- Crossbar that sets the recline of a child's chair: it lies in one of three pairs of notches in two side frames.
- Measured from the chair's middle, each frame runs from 182 to 210 mm. The notches seat 23 mm; two of the three pairs have mouths of 20.6 mm, which must snap over the bar and hold it.
- A link hangs on each end, from 212 mm outward, in a 20.8 mm bore. A nut with a coarse 19 x 5 mm thread bears at 217 mm and is 14.65 mm deep inside.
- The backrest presses each end into its notch with 141 N. A harness can pull one end the other way with 214 N.
- An adult moves it by hand, so it must not wander sideways in the notches.
- 30,000 a year.

Each end is loaded just outside the side frame, 19.5 mm from the middle of its notch, so the bar bends most in the notch. A hollow HDPE bar is enough there: with a 22 mm neck and a 2.5 mm wall, 214 N x 19.5 mm / 673 mm³ gives 6 MPa, against a yield of about 24.

The 22 mm neck has 1 mm of play in the 23 mm seat and is 1.4 mm wider than the narrow mouths, which gives the snap. Between the frames the bar thickens to 25 mm. That is more than the notch seats, but the notches' edges are rounded to 4 mm, so the tapered shoulders would touch only after the bar had slid about 4 mm. The links keep it centred: they stop it against the frames after 2 mm either way.

Outside the frames it steps down to 20 mm journals for the links, then to threaded studs 14.5 mm long.

Bar, journals and threads are blow-moulded in one piece, through one stud that stays open under its nut. The parting runs along the bar, so both threads release without slides.

CAD program (FreeCAD, mm):

```python
"""Prop bar."""

import math
import FreeCAD as App
import Part
from FreeCAD import Vector

WALL = 2.5
JOURNAL_D = 20
JOURNAL_L = 20
THREAD_D, ROOT_D, PITCH, TURNS = 19, 16, 5, 2  # a coarse buttress thread
RIDGE_Z, RIDGE_W, CREST_W, FLANK = 2, 2.4, 1.4, 0.25  # it starts so far from the journal; the loaded flank rises so far
NUT_H = 18.5
HEAD_H = 4
COUNTERBORE = 19
STUD_L = NUT_H - HEAD_H
INNER_Y, SIDE_T = 182, 28
OUTER_Y = INNER_Y + SIDE_T
LINK_Y = OUTER_Y + 2
LINK_T = 24
PROP_D, PROP_NECK_D, SEAM_H = 25, 22, 0.3
LINK_FLOOR = LINK_Y + LINK_T - COUNTERBORE


def ends(x, y, z):
    """The frames at both ends of a cross member, right one first; their z points outward."""
    return [
        App.Placement(Vector(x, -y, z), App.Rotation(Vector(1, 0, 0), 90)),
        App.Placement(Vector(x, y, z), App.Rotation(Vector(1, 0, 0), -90)),
    ]


def stud(t):
    """Along z; z = 0 is the face of a nut that is screwed home."""
    journal, core, step = JOURNAL_D / 2 - t, ROOT_D / 2 - t, -0.2
    start = Vector(0, 0, -JOURNAL_L)
    lower = [start, Vector(journal, 0, -JOURNAL_L)]
    upper = [Vector(core, 0, step), Vector(core, 0, STUD_L - t), Vector(0, 0, STUD_L - t), start]
    if t:
        drop = math.sqrt(t**2 - (ROOT_D / 2 - journal) ** 2)
        mid = t * math.sqrt(0.5)
        lower.append(Vector(journal, 0, step - drop))
        arc = Part.Arc(lower[-1], Vector(ROOT_D / 2 - mid, 0, step - mid), upper[0]).toShape()
        profile = Part.Wire(Part.makePolygon(lower).Edges + [arc] + Part.makePolygon(upper).Edges)
    else:
        lower.append(Vector(journal, 0, step))
        profile = Part.makePolygon(lower + upper)
    p = Part.Face(profile).revolve(Vector(0, 0, 0), Vector(0, 0, 1), 360)
    if not t:
        helix = Part.Wire(Part.makeLongHelix(PITCH, TURNS * PITCH, ROOT_D / 2, 0).Edges)
        foot, crest = ROOT_D / 2 - 0.2, THREAD_D / 2
        ridge = Part.makePolygon([
            Vector(foot, 0, 0),
            Vector(crest, 0, FLANK),
            Vector(crest, 0, FLANK + CREST_W),
            Vector(foot, 0, RIDGE_W),
            Vector(foot, 0, 0),
        ])
        thread = helix.makePipeShell([ridge], True, True)
        p = p.fuse(thread.translated(Vector(0, 0, RIDGE_Z)))
    return p


PROP_STUDS = ends(0, LINK_FLOOR, 0)


def prop_bar_body(t):
    # thicker between the sides than in their notches
    half = [(PROP_D / 2 - t, INNER_Y - 5), (PROP_NECK_D / 2 - t, INNER_Y), (PROP_NECK_D / 2 - t, OUTER_Y), (JOURNAL_D / 2 - t, LINK_Y), (0, LINK_Y)]
    outline = half + [(r, -y) for r, y in half[::-1]] + half[:1]
    profile = Part.makePolygon([Vector(r, y, 0) for r, y in outline])
    p = Part.Face(profile).revolve(Vector(0, 0, 0), Vector(0, 1, 0), 360)
    if not t:
        seam = Part.makeBox(
            PROP_D + 2 * SEAM_H, 2 * (INNER_Y - 6), 2 * SEAM_H,
            Vector(-PROP_D / 2 - SEAM_H, -(INNER_Y - 6), -SEAM_H),
        )
        p = p.fuse(seam)  # the mould's seam
    end_stud = stud(t)
    for end in PROP_STUDS:
        placed = end_stud.copy()
        placed.Placement = end
        p = p.fuse(placed)
    return p


open_stud = PROP_STUDS[1]
opening = Part.makeCylinder(ROOT_D / 2 - WALL, 2 * WALL, Vector(0, 0, STUD_L - WALL))
opening.Placement = open_stud

cavity = prop_bar_body(WALL).fuse(opening).removeSplitter()
result = prop_bar_body(0).cut(cavity)
Part.show(result)
```
